Please design the small abutment that a track-tensioning screw pulls against. Four sit on each rover, so 80 a year.

It mounts on the outer face of a 5 mm aluminium side plate, through two 6.6 mm holes 34 mm apart, one above the other. Midway between them, and 11 mm out from the plate's face, runs an M8 hexagon screw, parallel to the plate and pointing aft. Its head, 13 mm across flats, bears on the front of your part, and a 13 mm lock nut sits against the back. The screw must turn freely.

A jammed track pulls the screw aft with 1.9 kN. Nothing may stand more than 40 mm out from the plate, where stones pass. Expect salt water, sand and a fitter with a spanner.

This is a block of 6061-T6 milled from flat bar: 22 mm out from the plate, 50 mm high and 16 mm thick along the screw.

The 8.5 mm hole lies in the middle of the 22 mm reach, so head and nut both seat fully on the block. The head's corners still clear the plate by about 3.5 mm.

Two M6 threads, 13 mm deep, take screws from behind the plate. At 17 mm above and below the jack they leave almost 10 mm of metal beside its hole.

The pull acts 11 mm from the plate and tries to tip the block with 1.9 kN × 11 mm = 21 N m. About the block's edge, 8 mm from the screws, that is 1.3 kN of tension in each. They also share 0.95 kN of shear each, which M6 takes easily. The outer corners are rounded to 5 mm.

The part in CadQuery (millimetres):

```python
"""Jack lug."""

import cadquery as cq

SIGNAL_PORT, POWER_PORT = 11.11, 15.88
PITCH = {3: 0.5, 4: 0.7, 5: 0.8, 6: 1, 8: 1.25, 10: 1.5, 12: 1.75, SIGNAL_PORT: 1.27, POWER_PORT: 1.411}
CORE = {3: 2.5, 4: 3.3, 5: 4.2, 6: 5, 8: 6.8, 10: 8.5, 12: 10.2, SIGNAL_PORT: 9.9, POWER_PORT: 14.5}
FRAME_X = 134
PLATE_T = 5
JACK_X = 150
JACK_LUG = (22, 50, 16)
JACK_LUG_SCREWS = 17


def blind_thread(d, depth):
    """The tap drill goes two pitches past the thread and ends in its point."""
    drilled = depth + 2 * PITCH[d]
    core = CORE[d] / 2
    return (
        cq.Workplane("XY")
        .polyline([
            (0, 0),
            (0, d / 2),
            (depth, d / 2),
            (depth, core),
            (drilled, core),
            (drilled + 0.3 * CORE[d], 0),
        ])
        .close()
        .revolve(360, (0, 0, 0), (1, 0, 0))
    )


def make_jack_lug():
    reach, height, thick = JACK_LUG
    lug = (
        cq.Workplane("XY")
        .box(reach, height, thick, centered=(False, True, True))
        .edges("|Z and >X")
        .fillet(5)
        .faces(">Z")
        .workplane(origin=(JACK_X - FRAME_X - PLATE_T, 0, 0))
        .hole(8.5)
    )
    for side in (1, -1):
        lug = lug.cut(blind_thread(6, 13).translate((0, side * JACK_LUG_SCREWS, 0)))
    return lug


result = make_jack_lug()
```
